In this vacuum valve a pair of links swings about a fixed pivot and forces the gate shut. The anchor is that pivot.

It stands in a bed in the bonnet plate, 22 × 8.04 mm and 2 mm deep, with two M3 threads 15 mm apart along it. The screws' heads are 5.5 mm across and 3 mm high. A shim between 0 and 1 mm thick goes under the anchor to set the gate seal's squeeze. With the usual 0.5 mm shim, the pivot's axis must be 10.84 mm above the bed's floor, parallel to the bed's length.

The pin is 3.96 mm, of coated 17-4PH, and turns with the links. The two links stand 4.3 mm apart, one on each side of the anchor, and their ends have a 3.9 mm radius. A stem slides past with its flank 7.8 mm from the pin's axis.

Closing presses the pivot toward the plate with 450 N. The links' line slants 23 mm in 61.8 mm, which adds 450 × 23/61.8 = 170 N across the bed. It must last 100,000 cycles, dry, at 1e-9 mbar, with 150 °C bakes. 400 a year.

Any shift of this pivot changes the seal's squeeze, so foot and eye are milled from one piece and the pin hole is reamed. I use 17-4PH because it is harder than 304 and backs the pin's coating well. It is the coating that lets the pin move without grease: the pin is 17-4PH too, and 480 N on 3.96 × 4 mm is 30 MPa, at which the bare steels would gall in vacuum. The coating must be one that runs dry there, such as tungsten disulphide, and its 100,000 cycles are still to be shown by test.

The foot is 21 × 8 × 3 mm. It fits the bed's 8.04 mm width closely, and even on a 1 mm shim it sits 1 mm deep. The bed's wall therefore takes the 170 N side push, and the screws only hold the foot down through 3.4 mm holes.

An upright 4 mm thick fits between the links with 0.15 mm on each side. It is 8 mm wide in the direction of the side push: 170 N × 7.3 mm on 42.7 mm³ is 29 MPa at its root, and the 450 N on 32 mm² adds 14 MPa.

The eye is 10.34 mm above the foot's underside. The screw heads reach 6 mm, and the links' round ends come down to 6.4 mm, so they swing just clear. At least 2 mm of metal surrounds the pin.

The model, in CadQuery:

```python
"""Anchor. z = 0 is the foot's underside, which lies on the shim, 0.5 above the bed's floor; y runs along the bed."""

from math import cos, hypot, radians, sin, sqrt
import cadquery as cq

PLAY = 0.04
CASE_T = 25
CASE_WALL = 2.5
CASE_END = 115.5
LANDING_H = 1.5
FOOT_HOLE = 3.4
GATE_T = 2.7
GATE_GAP = 0.2
GIVE = 0.1                                                # the lift that is lost under load, in the play of wheels and rollers
PIN_D = 4
PIN_UP = 4.2
WHEEL_D = 19.6
TOGGLE_L = 11
FORE_L = 18.5
PIVOT_Y = -5.6
AFT_PIN = 8.5
NOSE = 4
UPPER_L = 41
LOWER_L = 25
LINK_W = 8
THICK = 4
LOCK = 5
ANCHOR_Z, ANCHOR_L, ANCHOR_T, ANCHOR_SINK = -23, 21, 3, 2
ANCHOR_BOLTS = [(0, 7.5), (0, -7.5)]
SHIM_T = 0.5                                              # 0 to 1 in steps of 0.05; each changes the gate seal's squeeze by 0.035, 1.4% of its 2.5 cord
BEAR = PLAY / 2                                           # eyes lie this much further out, so that play costs no squeeze
SEAT_Y = CASE_T / 2 - CASE_WALL
AXLE_Y = WHEEL_D / 2 - SEAT_Y
DROP = AXLE_Y - PIVOT_Y
RISE_SHUT = SEAT_Y - GATE_GAP + GIVE - GATE_T - PIN_UP - AXLE_Y


def run(length, rise):
    return sqrt(length ** 2 - rise ** 2)


def push_x(rise):
    """How far from the bonnet plate's face the links push the carriage that bears the gate, when its front wheels
    stand on the valve's end wall and the gate's pin is this much nearer the seat than their axles."""
    return CASE_END - LANDING_H - WHEEL_D / 2 - run(FORE_L, rise) - run(TOGGLE_L, DROP + rise) - AFT_PIN


PUSH_SHUT = push_x(RISE_SHUT)
REACH = hypot(UPPER_L + LOWER_L * cos(radians(LOCK)), LOWER_L * sin(radians(LOCK)))
ANCHOR_X = PUSH_SHUT - run(REACH, ANCHOR_Z)
ANCHOR_EYE = ANCHOR_X + ANCHOR_SINK - SHIM_T + BEAR


def anchor_foot(width, thickness):
    return (
        cq.Workplane("XY")
        .slot2D(ANCHOR_L, width, 90)
        .pushPoints(ANCHOR_BOLTS)
        .circle(FOOT_HOLE / 2)
        .extrude(thickness)
    )


post = cq.Workplane("XY").box(LINK_W, THICK, ANCHOR_EYE + NOSE, centered=(True, True, False))
eye = cq.Workplane("XZ", origin=(0, 0, ANCHOR_EYE)).circle(PIN_D / 2).extrude(THICK, both=True)

result = anchor_foot(LINK_W, ANCHOR_T).union(post).cut(eye)
```
